The face of a 50 kg hanging balance: it carries the scale and closes the case. It bears no weight, but gets wet, dusty and rubbed in a pocket. We need 50,000 a year.

Datum: middle of the front face, z up.

- The pointer's two tips ride 0.5 mm in front of the face and reach about 6 mm to either side. They stand at z = 27 at zero and z = −67 at 50 kg, and move evenly between.
- The pointer passes through the plate in a fold 4.6 mm wide, from z = 29 to 31 at zero. It can overrun 1.5 mm upwards and 2.5 mm past 50 kg, and is set up to 1.2 mm either way.
- Behind lies a case flange, 44 by 149 mm; its middle, 29.6 mm wide, reaches from z = −83.5 to 82.5.
- Rivets of 2.5 mm with 5 mm heads stand at (x, z) = (17.5, 67.5), (−17.5, 19), (17.5, −20.5) and (−17.5, −71.5).
- Readable to half a kilogram; no wider than 50 mm.

Ninety-four millimetres for 50 kg gives 1.88 mm a kilogram, so half-kilogram marks stand 0.94 mm apart. With lines 0.3 mm wide they stay separate. Long ticks mark even kilograms, shorter ones odd kilograms, and 1 mm dashes the halves, on both sides of the slot. Figures are still to be added.

Printing would rub off in a pocket, so the marks are coined 0.2 mm deep into 0.8 mm DC01 sheet, which leaves 0.6 mm beneath them. The plate is pierced and blanked, then brassed and given an amber lacquer against the damp.

The slot is 5.5 mm wide, 0.45 mm more than the fold on each side, so it also steers the pointer. It runs from z = 36.5 to −71.5. With every allowance added, the fold reaches from 33.7 down to −68.7. Both round ends clear it, as the slot keeps its full width from 33.75 to −68.75. A top at 35 would narrow from z = 32.25 and be only 4.67 mm wide at 33.7. That would leave 0.04 mm on each side, which lacquer and blanking tolerance can use up, so the fold might wedge there just before the runner meets its stop.

The plate is 45 mm wide and 150 mm high at its shoulders, which covers the flange by 0.5 mm on each side. A plain tab at each end, 30.6 mm wide and out to z = ±84, with 6 mm corners, covers the flange's middle: by 0.5 mm at its sides and at the bottom, and by 1.5 mm at the top. Scalloped ends, with notches down to ±79.5 beside a rounded crest, would bare that middle by about 3 mm at the top and 4 mm at the bottom, which would leave four gaps into the case. The rivet holes are 2.7 mm.

CAD program (FreeCAD, mm):

```python
"""Scale plate."""

import FreeCAD as App
import Part
from FreeCAD import Vector

plate_w, plate_t, plate_r = 45, 0.8, 0.6
corner_z = 75
tab_w, tab_z, tab_r = 30.6, 84, 6  # the tab at each end covers the middle of the case's flange
slot_w, slot_bottom, slot_top = 5.5, -71.5, 36.5  # its top shows above the pointer, whose fold needs the room
rated_kg, zero_z, scale_l = 50, 27, 94
ticks = [(2, 26, 2.5, 9.5), (2, 25, 2.5, 7), (1, 50, 4.6, 5.6)]  # even, odd and half kilograms: kg apart, count, x from, x to
tick_w, line_x, line_w, mark_depth = 0.3, 19.3, 0.4, 0.2
rivet_x = 17.5
rivets = [(rivet_x, 67.5), (-rivet_x, 19), (rivet_x, -20.5), (-rivet_x, -71.5)]
rivet_hole = 2.7


def plate_blank():
    body = Part.makeBox(plate_w, plate_t, 2 * corner_z, Vector(-plate_w / 2, 0, -corner_z))
    tabs = Part.makeBox(tab_w, plate_t, 2 * tab_z, Vector(-tab_w / 2, 0, -tab_z))
    blank = body.fuse(tabs).removeSplitter()
    across = [e for e in blank.Edges if e.BoundBox.YLength > plate_t / 2]
    blank = blank.makeFillet(plate_r, [e for e in across if abs(e.CenterOfMass.z) < tab_z - 0.01])
    across = [e for e in blank.Edges if e.BoundBox.YLength > plate_t / 2]
    return blank.makeFillet(tab_r, [e for e in across if abs(e.CenterOfMass.z) > tab_z - 0.01])


def plate_marks():
    """The ticks on both sides of the slot, and a line along each edge."""
    marks = [
        Part.makeBox(line_w, mark_depth, 2 * tab_z, Vector(x - line_w / 2, 0, -tab_z))
        for x in (-line_x, line_x)
    ]
    for kg, count, inner, outer in ticks:
        pitch = kg * scale_l / rated_kg
        first_z = zero_z - scale_l / 2 - (count - 1) / 2 * pitch
        for i in range(count):
            z = first_z + i * pitch - tick_w / 2
            for x in (-outer, inner):
                marks.append(Part.makeBox(outer - inner, mark_depth, tick_w, Vector(x, 0, z)))
    return marks


def slot():
    r = slot_w / 2
    low, high = slot_bottom + r, slot_top - r
    outline = Part.Wire([
        Part.LineSegment(Vector(r, 0, low), Vector(r, 0, high)).toShape(),
        Part.Arc(Vector(r, 0, high), Vector(0, 0, slot_top), Vector(-r, 0, high)).toShape(),
        Part.LineSegment(Vector(-r, 0, high), Vector(-r, 0, low)).toShape(),
        Part.Arc(Vector(-r, 0, low), Vector(0, 0, slot_bottom), Vector(r, 0, low)).toShape(),
    ])
    return Part.Face(outline).extrude(Vector(0, plate_t, 0))


openings = [slot()]
for x, z in rivets:
    openings.append(Part.makeCylinder(rivet_hole / 2, plate_t, Vector(x, 0, z), Vector(0, 1, 0)))

plate = plate_blank().cut(openings)
plate = plate.cut(plate_marks())

result = plate
Part.show(result)
```
